This section of a servo motor's body encloses the brake and carries the encoder housing behind it. Seen from the rear, x points right and angles have 90° up.
- Joint faces 44.5 mm apart. From each side a neighbour's spigot, 77.94 mm in diameter and 5 mm long, enters with an O-ring.
- Front neighbour: M3 threads on a 43.5 mm radius at 30°, 150°, 210° and 330°.
- Rear neighbour: held by four long M4 screws that enter 9 mm on the same radius, at 60°, 120°, 240° and 300°.
- A 3 mm dowel at x −39, y 15.5 mm sets the angle at each joint; the front one stands in the neighbour.
- Inside: a 73 mm brake, with leads up to 36 mm from the axis.
- Outside: an 85 mm square, but M6 bolts with 10 mm heads must pass its corners on a 100 mm circle.
- Hose-proof, painted; 5,000 a year. The motor's protective earth passes through both joints, so their faces stay bare.

The shape is a short tube with sealing bores at both ends. Cast in a gravity die from A356, it needs machining only at the joints and holes.

The cast bore is 75 mm in the middle and opens to 76 mm at both ends, so cores draw out either way. It clears the leads by 1.5 mm. Each end is bored to 78 mm, 5.5 mm deep, which gives the spigots 0.06 mm of play and a lead-in for the O-ring.

The corners are hollowed to about 42.5 mm from the axis. The bolt heads clear the hollows' sides by 2.2 mm and their bottoms by 2.5 mm. The wall there is about 3 mm beside the register bores.

M3 screws run the whole length from 3.5 mm deep counterbores, so their heads lie below the rear joint. The M4 threads are 10.5 mm deep for the 9 mm of screw.

The dowel holes differ: 3.1 mm in front, to slip over the neighbour's pin, and 2.98 mm behind, to grip its own.

The model, in FreeCAD:

```python
"""Brake housing."""

import FreeCAD as App
import Part
from FreeCAD import Vector
from math import cos, radians, sin, tan

FRAME = 85
HALF = FRAME / 2
FLAT_END, COVE = 27, 29  # where a flat meets its flank, and where two flanks meet
EDGE_R, COVE_R = 3.5, 6
BRAKE_HOUSING_AT = 104
ENCODER_HOUSING_AT = 148.5
BRAKE_HOUSING_L = ENCODER_HOUSING_AT - BRAKE_HOUSING_AT
STOCK = 1
HOUSING_DRAFT = 0.75
LEAD_IN = 0.4
REGISTER_D = 78
SOCKET_DEPTH = 5.5
REAR_SCREW_R = 43.5
UPPER_LOBES, SIDE_LOBES = (60, 120, 240, 300), (30, 150, 210, 330)
M3_CLEAR = 3.4
TAP_DRILL = {2.5: 2.05, 3: 2.5, 4: 3.3, 5: 4.2}
PIN_SLIP = 3.1
PIN_X = 39
PIN_Y = 15.5
DOWEL = (-PIN_X, PIN_Y)
DOWEL_HOLE_DEPTH = 4.5
PIN_HOLE_DEPTH = 4
PIN_DRILL, PIN_SEAT, PIN_MOUTH = 2.85, 2.98, 0.3
CAP_SINK_D, CAP_SINK_DEPTH = 6, 3.5


def polar(r, angle):
    return r * cos(radians(angle)), r * sin(radians(angle))


def around(r, angles):
    return [polar(r, a) for a in angles]


def outline(points, z, inset=0):
    """A closed outline at z through (x, y, radius) corners, counterclockwise, moved inward by inset."""
    corners = [Vector(x, y, z) for x, y, radius in points]
    arcs = []
    for i, corner in enumerate(corners):
        r = points[i][2]
        back = (corners[i - 1] - corner).normalize()
        ahead = (corners[(i + 1) % len(corners)] - corner).normalize()
        half = back.getAngle(ahead) / 2
        centre = corner + (back + ahead).normalize() * (r / sin(half))
        # an outer corner gets tighter as the outline shrinks, a hollow one gets wider
        radius = r - inset if ahead.cross(back).z > 0 else r + inset
        reach = r / tan(half)
        through = (corner + back * reach, corner, corner + ahead * reach)
        arcs.append([centre + (p - centre).normalize() * radius for p in through])
    edges = []
    for i, arc in enumerate(arcs):
        edges.append(Part.Arc(*arc).toShape())
        edges.append(Part.LineSegment(arc[2], arcs[(i + 1) % len(arcs)][0]).toShape())
    return Part.Wire(edges)


def revolved(*points):
    """A round piece from half of its section, as (radius, z) corners."""
    corners = [Vector(r, 0, z) for r, z in points]
    face = Part.Face(Part.makePolygon(corners + corners[:1]))
    return face.revolve(Vector(0, 0, 0), Vector(0, 0, 1), 360)


def drilled(d, depth, mouth=0, opened=None):
    """A hole that goes down from z = 0 and ends in a 140 degree point; opened = (size, length) taps or reams it."""
    top = opened[0] if opened else d
    wall = [(top / 2, -opened[1]), (d / 2, -opened[1])] if opened else []
    entry = [(top / 2 + mouth, 0), (top / 2, -mouth)] if mouth else [(top / 2, 0)]
    return revolved((0, 0), *entry, *wall, (d / 2, -depth), (0, -depth - d / 2 * tan(radians(20))))


def reamed_for_pin(depth):
    return drilled(PIN_DRILL, depth + 0.5, PIN_MOUTH, opened=(PIN_SEAT, depth))


def turned_by(points, angle):
    c, s = polar(1, angle)
    return [(p[0] * c - p[1] * s, p[0] * s + p[1] * c, *p[2:]) for p in points]


def body_corners():
    """The body's section: a square whose corners are hollowed to clear the mounting bolts."""
    corner = [(HALF, FLAT_END, EDGE_R), (COVE, COVE, COVE_R), (FLAT_END, HALF, EDGE_R)]
    return [p for angle in range(0, 360, 90) for p in turned_by(corner, angle)]


def socket_cut(face, way):
    """What the lathe takes off a joint face and its register bore, which goes in along way."""
    r = REGISTER_D / 2
    corners = [(60, 0), (r + LEAD_IN, 0), (r, 2 * LEAD_IN), (r, SOCKET_DEPTH), (30, SOCKET_DEPTH), (30, -1), (60, -1)]
    return revolved(*[(radius, face + way * z) for radius, z in corners])


def brake_housing_casting():
    length = BRAKE_HOUSING_L + 2 * STOCK
    front = outline(body_corners(), -STOCK)
    rear = outline(body_corners(), BRAKE_HOUSING_L + STOCK, length * tan(radians(HOUSING_DRAFT)))
    body = Part.makeLoft([front, rear], True, True)
    bore = revolved((0, -STOCK), (38, -STOCK), (37.5, BRAKE_HOUSING_L / 2), (38, BRAKE_HOUSING_L + STOCK), (0, BRAKE_HOUSING_L + STOCK))
    return body.cut(bore)


HOUSING_THREAD_L = 10.5


def make_brake_housing():
    housing = brake_housing_casting()
    housing = housing.cut(socket_cut(0, 1))
    housing = housing.cut(socket_cut(BRAKE_HOUSING_L, -1))
    for x, y in around(REAR_SCREW_R, SIDE_LOBES):
        housing = housing.cut(Part.makeCylinder(M3_CLEAR / 2, BRAKE_HOUSING_L + 2 * STOCK, Vector(x, y, -STOCK)))
        housing = housing.cut(Part.makeCylinder(CAP_SINK_D / 2, CAP_SINK_DEPTH + STOCK, Vector(x, y, BRAKE_HOUSING_L - CAP_SINK_DEPTH)))
    tapped = drilled(TAP_DRILL[4], HOUSING_THREAD_L + 2.5, opened=(4, HOUSING_THREAD_L))
    for x, y in around(REAR_SCREW_R, UPPER_LOBES):
        housing = housing.cut(tapped.translated(Vector(x, y, BRAKE_HOUSING_L)))
    slip = drilled(PIN_SLIP, PIN_HOLE_DEPTH, PIN_MOUTH).rotated(Vector(0, 0, 0), Vector(1, 0, 0), 180)
    housing = housing.cut(slip.translated(Vector(*DOWEL, 0)))
    housing = housing.cut(reamed_for_pin(DOWEL_HOLE_DEPTH).translated(Vector(*DOWEL, BRAKE_HOUSING_L)))
    return housing


result = make_brake_housing()
Part.show(result)
```
